200,000 a year: the line and neutral contacts of a 16 A, 250 V plug for C19 outlets.
- Datum: the front face of the plug's plastic floor.
- In front, the outlet's contact takes a blade 6 wide, 2 thick and 15.5 long, and must not be scraped by it.
- The floor is 2.5 thick, with a slot 5.97 × 1.97. The blade goes in from behind.
- Behind the floor, plastic ribs stand 1.65 and 3.25 from the blade's middle plane.
- The wire has a stranded 1.5 mm² conductor. Soft plastic is moulded round the joint afterwards and must not get in among the strands from the front.
- At worst one blade takes the whole 60 N of plugging in or pulling out.
- Indoors, dry.

Sheet 2 mm thick can't be rolled into a barrel for so thin a wire, and turning would waste brass. Cold heading C260 wire gives blade and barrel in one piece; it is then tumbled and nickel plated.

Behind the floor the blade becomes a round tail, 3.2 across and 8 long. It overhangs the 2 mm slot on both flats by 0.6, about 2.1 mm² in all, and so stops the blade from being pulled out forwards. 60 N on that area is 29 MPa, which a glass-filled floor can bear.

Against the push, each edge has a barb that rises by 0.2 and ends in a step facing the wire. It slides in from behind and bites against the way back.

The tail ends in a blind bore, 1.9 across and 5 deep, closed toward the floor. Its wall leaves 5.2 mm² for the current. The tip's corners are rounded by 1.5 and its edges by 0.4, to spare the outlet's springs.

CAD program (FreeCAD, mm):

```python
"""Live blade."""

import math

import FreeCAD as App
import Part
from FreeCAD import Vector

BARREL_D, BARREL_BORE, CRIMP_L = 3.2, 1.9, 5  # a closed crimp barrel for 1.5 mm2
OPENING_DEEP = 20
BLADE_W = 6
BLADE_T = 2
LIVE_L = 15.5
TIP_R = 1.5
TIP_EDGE = 0.4
BLADE_TAIL, BITE, BARB_Z = 8, 0.2, (-2.2, -0.9)  # a blade's round tail, and the barb on each edge, which bites into the shroud
SHROUD_L = 22.5


def barrel(end):
    """(r, z) round a closed crimp barrel and back to the axis; the crimp's indent is left off."""
    return [(BARREL_D / 2, end), (BARREL_BORE / 2, end), (BARREL_BORE / 2, end - CRIMP_L), (0, end - CRIMP_L)]


def blade_profile(length):
    """(r, z) from the tip over the barb to the barrel; z = 0 is the back of the shroud's floor, on which the round tail bears."""
    tip, edge = OPENING_DEEP - SHROUD_L - length, BLADE_W / 2
    barb = [(edge, BARB_Z[0]), (edge + BITE, BARB_Z[1]), (edge, BARB_Z[1])]
    return [(0, tip), (edge, tip), *barb, (edge, 0), (BARREL_D / 2, 0), *barrel(BLADE_TAIL)]


length = LIVE_L

profile = blade_profile(length)
edge, tip = profile[1]
points = [Vector(r, 0, z) for r, z in profile]
arc_start = Vector(edge - TIP_R, 0, tip)
arc_end = Vector(edge, 0, tip + TIP_R)
diagonal = TIP_R * math.sqrt(0.5)
arc_mid = Vector(edge - TIP_R + diagonal, 0, tip + TIP_R - diagonal)
outline = Part.Wire([
    Part.LineSegment(points[0], arc_start).toShape(),
    Part.Arc(arc_start, arc_mid, arc_end).toShape(),
    *Part.makePolygon([arc_end, *points[2:], points[0]]).Edges,
])
blade = Part.Face(outline).revolve(Vector(0, 0, 0), Vector(0, 0, 1), 360)

# the flats
flats = [
    Part.makeBox(BLADE_W, 2 * BLADE_W, -tip, Vector(x, -BLADE_W, tip))
    for x in (-BLADE_T / 2 - BLADE_W, BLADE_T / 2)
]
blade = blade.cut(flats[0]).cut(flats[1])
tip_edges = [
    e for e in blade.Edges
    if isinstance(e.Curve, Part.Line) and all(abs(v.Z - tip) < 1e-4 for v in e.Vertexes)
]
blade = blade.makeFillet(TIP_EDGE, tip_edges)

result = blade
Part.show(result)
```
